At the tail of a simulator's cockpit, a cylinder's spherical eye sits on a fixed pin, and a thin aluminium tie plate closes the pin's end. This part keeps eye and plate apart.

The pin is 11.98 mm across. The eye's ball is 22.23 mm in diameter and 16 wide, so its flat face is 15.4 mm across. From that face to the tie plate is 37 mm; the pin ends 1 mm short of the plate. An M8 bolt through the plate clamps the stack against a shoulder behind the ball; the plate has a 9 mm hole at one pin and a slot 9 wide and 12 long at the other. At 25 N m that is about 16 kN. The plate yields at 160 MPa.

The eye's housing is 30 mm across and 12 wide, and must be free to tilt on the ball. The pin takes the cylinder's force; this part takes only the clamp. It is in plain view. Two on each machine, 80 a year.

A sleeve over the pin carries the clamp in pure compression. It is 37 mm long and 17.46 mm outside, with a 12.26 mm bore, which leaves 0.14 mm a side on the pin.

The two ends have different jobs. At the ball, the outside tapers over 5 mm to 15.4 mm, the size of the ball's flat, so the eye's housing can tilt without touching a shoulder. That leaves 68 mm² of metal, and 16 kN gives 235 MPa. Mild steel would be at its yield there, hence 42CrMo4.

At the tie plate the sleeve keeps its full diameter. Its 121 mm² press on the aluminium with 132 MPa, below the plate's 160. The slot lies within the bore when centred; pushed aside by its full 2 mm of play it takes 14 mm² of the seat, which gives 149 MPa.

Drawn tube already has the bore and outside, so the lathe only faces it to length and cuts the taper. As the pin stops 1 mm short, the bolt always clamps the sleeve and never the pin's end. The visible surface is nickel plated.

The model, in CadQuery:

```python
"""Pin spacer."""

import cadquery as cq

ROD_BAR = 17.462
NECK_L = 5
PIN_SPACER = 37
SLEEVE_WALL = 2.6
TOP_NECK_D = 15.4

length = PIN_SPACER

bore, r = ROD_BAR / 2 - SLEEVE_WALL, ROD_BAR / 2
tube = (
    cq.Workplane("XZ")
    .polyline([(bore, 0), (TOP_NECK_D / 2, 0), (r, NECK_L), (r, length), (bore, length)])
    .close()
    .revolve(360, (0, 0, 0), (0, 1, 0))
)

result = tube
```
